- This part carries a lift's ball nut under the lower end of a welded mast.
- Datum: the screw's axis, with z = 0 on the nut flange's upper face.
- Ball nut: body 40 mm in diameter rising from z = 0, flange 62 mm below it, six 6.6 mm holes on a 51 mm circle at 0, 45, 135, 180, 225 and 315°.
- Above: a steel ring 160 mm square with an 80 mm opening and four M8 threads on a 116 mm square. It is welded, so it may not be square to the screw.
- To one side, a plate's face stands 80 mm from the axis, with an 8 mm weld fillet in the corner under the ring.
- Load: 7,000 N along the screw at peak, mostly pressing down on the nut's flange.
- Needed: 200 a year, for a dry cabinet.

The nut must stand square to its screw, and a welded mast can't promise that. So the seat is a separate flat plate of S235, 15 mm thick, with peel shims between it and the ring to true it up.

The blank is laser-cut to 140 mm square with 10 mm corners. Its edge lies 70 mm from the axis, which leaves 10 mm to the neighbouring plate and clears the 8 mm fillet. The 40 mm bore, the six M6 threads and the four 9 mm clearance holes are all cut in one set-up, so the nut's screws and bore agree.

Down load presses the plate on to the nut's flange, and the screws see little of it. The shims that true the plate up lie at its four M8 screws, so it rests at its corners and not round the ring's opening. Half the load on a 58 mm lever then bends it across the bore and two M6 threads: 3,500 x 58 / ((140 - 40 - 12) x 15² / 6) = 62 MPa, against a yield of 235 MPa. The thickness is there for this bending as well as for thread length. Zinc plating suits the dry cabinet, with the seat masked.

The model, in CadQuery:

```python
"""Nut plate."""

import math
import cadquery as cq

CLEAR = {3: 3.4, 4: 4.5, 5: 5.5, 6: 6.6, 8: 9, 10: 11, 12: 13.5}
MAST_R = 10
NUT_PLATE_W = 140  # it stays clear of the fillet between mast ring and carriage plate
NUT_PLATE_T = 15
NUT_PLATE_BOLTS = 116
SCREW_NUT = 40
SCREW_PCD = 51


def polar(r, degrees):
    return r * math.cos(math.radians(degrees)), r * math.sin(math.radians(degrees))


NUT_SCREWS = [polar(SCREW_PCD / 2, a) for a in (0, 45, 135, 180, 225, 315)]


def nut_plate():
    """It is machined by itself and screwed under the mast's ring, where peel shims set it square"""
    return (
        cq.Workplane("XY")
        .box(NUT_PLATE_W, NUT_PLATE_W, NUT_PLATE_T, centered=(True, True, False))
        .edges("|Z")
        .fillet(MAST_R)
        .faces(">Z")
        .workplane(origin=(0, 0, NUT_PLATE_T))
        .tag("top")
        .pushPoints(NUT_SCREWS)
        .hole(6)
        .workplaneFromTagged("top")
        .hole(SCREW_NUT)
        .workplaneFromTagged("top")
        .rect(NUT_PLATE_BOLTS, NUT_PLATE_BOLTS, forConstruction=True)
        .vertices()
        .hole(CLEAR[8])
    )


result = nut_plate()
```
